Inside the flywheel of a mechanical press sits the driving half of its clutch. A round key in the shaft rolls outward, catches this part and is carried along for one turn.

All radii are from the shaft's axis:
- Shaft: 55 mm diameter. It stands still while the flywheel idles round it at 224 rpm.
- Key: 20 mm diameter, with its axis at radius 27.5. Flush, it lies within the shaft's outline. Rolled in by 40 degrees, its edge stands at radius 33.5.
- Flywheel: 104 mm H7 bore, with 38 mm between two bushes. A parallel key of 16 x 10 x 32 mm reaches 4 mm into its keyway.

After a trip the key must find an opening within 0.1 s. The torque reaches about 1000 N m with bearing friction, an estimate, up to 2,000 times a day. Grease from the bushes reaches the part. Make it for 200 presses a year.

One turn at 224 rpm takes 0.27 s. Three grooves cut the longest wait to 0.09 s, while two would need 0.13.

The bore is 59 mm, 2 mm clear of the shaft all round. The key's edge then reaches 4 mm into a groove. At a mean radius of 31.5 mm, 1000 N m press with 32 kN on some 4 x 36 mm, or 220 MPa, and each engagement starts with a blow. So the ring is 42CrMo4, turned from tube, milled, hardened, and ground outside.

The grooves are round-bottomed, 20.4 mm wide and centred on the key's own radius of 27.5. The 20 mm key therefore bears on a matching flank and not on an edge. Behind them 14 mm of wall remain.

The ring is pressed into the flywheel with 0.09 mm of interference. A closed key seat, 6 mm deep, backs up that grip. It lies midway between two grooves. Over a groove it would leave only 8 mm of wall.

CAD program (build123d, mm):

```python
"""Clutch ring."""

from collections import namedtuple
from build123d import *

Chamfer = namedtuple("Chamfer", "leg")
PRESS = {16: 0.03, 26: 0.055, 42: 0.065, 72: 0.08, 100: 0.09, 104: 0.09}  # on what is pressed into an H7 seat of that size
BROKEN, BEVEL, NOSE, LEAD = map(Chamfer, (0.5, 1, 1.5, 2))  # edges of cut pieces
KEY = {8: (7, 4, 3.3, 0.3), 16: (10, 6, 4.3, 0.5)}  # DIN 6885 by width: height, depth in the shaft, in the hub, chamfer
CLUTCH_SEAT_D = 55
SHAFT_KEY_W, SHAFT_KEYS = 16, ((306, 63), (409, 32))  # middle, length
FLY_Y0 = 318
FLY_BORE = 104
FLY_Y1 = 420
FLY_BUSH_L = 32
RING_L, RING_GROOVES = FLY_Y1 - FLY_Y0 - 2 * FLY_BUSH_L, 3
ROLL_D = 20
RING_BORE = CLUTCH_SEAT_D + 4
RING_GROOVE_D = ROLL_D + 0.4
X, Y, Z = Vector(1, 0, 0), Vector(0, 1, 0), Vector(0, 0, 1)


def rims(part):
    return part.edges().filter_by(GeomType.CIRCLE)


def sleeve(bore, outside, length, axis=Axis.Z, edge=BROKEN.leg):
    """A ring, or a pin if it has no bore, with chamfered ends."""
    with BuildPart() as part:
        with BuildSketch(Plane(origin=axis.position, x_dir=X, z_dir=axis.direction)):
            Circle(outside / 2)
            if bore:
                Circle(bore / 2, mode=Mode.SUBTRACT)
        extrude(amount=length)
        chamfer(rims(part), edge)
    return part.part


def cut(*tools):
    add(list(tools), mode=Mode.SUBTRACT)


def key_seat(crown, out, along, width, length, corner=0):
    """A closed keyway in a shaft, DIN 6885."""
    with BuildPart(mode=Mode.PRIVATE) as seat:
        with BuildSketch(Plane(origin=crown, x_dir=along, z_dir=out).offset(-KEY[width][1])):
            SlotOverall(length, width)
        extrude(amount=KEY[width][0])
        if corner:
            fillet(seat.faces().sort_by(Axis(crown, out))[0].edges(), corner)
    cut(seat.part)


with BuildPart() as ring:
    add(sleeve(RING_BORE, FLY_BORE + PRESS[FLY_BORE], RING_L, Axis.Y, BEVEL.leg))
    with BuildSketch(Plane.XZ), PolarLocations(CLUTCH_SEAT_D / 4, RING_GROOVES, -90):
        SlotCenterToCenter(CLUTCH_SEAT_D / 2, RING_GROOVE_D)
    extrude(amount=-RING_L, mode=Mode.SUBTRACT)
    key_seat((0, RING_L / 2, FLY_BORE / 2), Z, Y, SHAFT_KEY_W, SHAFT_KEYS[1][1], KEY[SHAFT_KEY_W][3])

result = ring.part
```
